Where the lead leaves a waterproof servo, water must stay out. Datum in mm: inner face of the case's end wall, at the joint with the bottom cover.

1. The wall is 1.26 thick. Its notch is open at the bottom, 5.4 wide there and 2.8 high, with sides leaning in 3 degrees and R0.8 top corners. The flat cover closes it.
2. The lead is a flat ribbon of three ⌀1.2 wires at 1.2 pitch, centred 1.4 above the joint.
3. The lead arrives with its plug fitted, 8.1x2.6 in section, and the part must go on over it.
4. Pulling the lead may not drag the part through the wall, and the lead shouldn't bend sharply at the exit.
5. Grease inside, mud outside. Quantity 200,000 yearly.

It has to stretch, seal and live with grease, so I mould it in NBR.

The neck is 0.3 larger than the notch at each side and at the top. Closing the cover squeezes it against all four faces. A 0.8 thick flange on each side of the wall stops it sliding either way, and a tapered nose 1.2 long eases the lead's bend.

Three round ways of ⌀1, joined by a slot for the ribbon's webs, grip the 1.2 wires along the whole length. Going over the plug stretches them to about two and a half times their girth, so tearing there has to be tested. The underside is flat, to meet the cover and to give the mould a simple parting face. A slide forms the ways.

The part in CadQuery (millimetres):

```python
"""Grommet."""

import math
import cadquery as cq

LENGTH = 34.6
CORNER_R = 0.8
LOWER_SEAM, UPPER_SEAM = 2.8, 20.6
DRAFT = 0.5
COVER_DRAFT = 3
WALL = 1.1
SLIP_PLAY = 0.03
BOARD_Z = 4.8
WIRE_D = 1.2
LEAD_Z = BOARD_Z - WIRE_D / 2
LEAD_GRIP = 0.2  # the grommet's ways are this much under the wires' size
NOTCH_W, NOTCH_H, GROMMET_FLANGE, GROMMET_RIM, GROMMET_NOSE, GROMMET_SQUEEZE = 5.4, 2.8, 0.8, 0.6, 1.2, 0.3


def lean(height, angle=DRAFT):
    """How far a drafted wall moves over this height."""
    return height * math.tan(math.radians(angle))


FOOT_GROWTH = lean(UPPER_SEAM - LOWER_SEAM)  # the middle case is this much wider a side at its foot


def grommet_section(grow=0):
    """The notch for the lead, seen along x"""
    width, height = NOTCH_W + 2 * grow, NOTCH_H + grow
    top = width / 2 - lean(height, COVER_DRAFT)
    return (
        cq.Sketch()
        .polygon([(-width / 2, 0), (width / 2, 0), (top, height), (-top, height), (-width / 2, 0)])
        .vertices(">Y")
        .fillet(CORNER_R + grow)
        .reset()
    )


def grommet_body():
    """A neck between two flanges, and a tapered nose. Its origin lies on the end wall's inner face"""
    outside = WALL + FOOT_GROWTH
    inner_flange = (
        cq.Workplane("YZ", origin=(-GROMMET_FLANGE - SLIP_PLAY, 0, 0))
        .placeSketch(grommet_section(GROMMET_RIM))
        .extrude(GROMMET_FLANGE)
    )
    neck = (
        cq.Workplane("YZ", origin=(-SLIP_PLAY, 0, 0))
        .placeSketch(grommet_section(GROMMET_SQUEEZE))
        .extrude(outside + SLIP_PLAY)
    )
    outer_flange = (
        cq.Workplane("YZ", origin=(outside, 0, 0))
        .placeSketch(grommet_section(GROMMET_RIM))
        .extrude(GROMMET_FLANGE)
    )
    nose = (
        cq.Workplane("YZ", origin=(outside + GROMMET_FLANGE, 0, 0))
        .placeSketch(
            grommet_section(GROMMET_RIM / 2),
            grommet_section(-GROMMET_RIM / 4).moved(cq.Location((0, 0, GROMMET_NOSE))),
        )
        .loft(ruled=True)
    )
    return inner_flange.union(neck).union(outer_flange).union(nose)


def wire_way(length):
    """Three round ways side by side, joined for the webs of the flat lead, which they grip along their length"""
    return (
        cq.Workplane("YZ", origin=(-GROMMET_FLANGE - SLIP_PLAY, 0, LEAD_Z - LOWER_SEAM))
        .rect(2 * WIRE_D, WIRE_D / 2)
        .extrude(length)
        .rarray(WIRE_D, 1, 3, 1)
        .circle((WIRE_D - LEAD_GRIP) / 2)
        .extrude(length)
    )


result = grommet_body().cut(wire_way(LENGTH / 4))
```
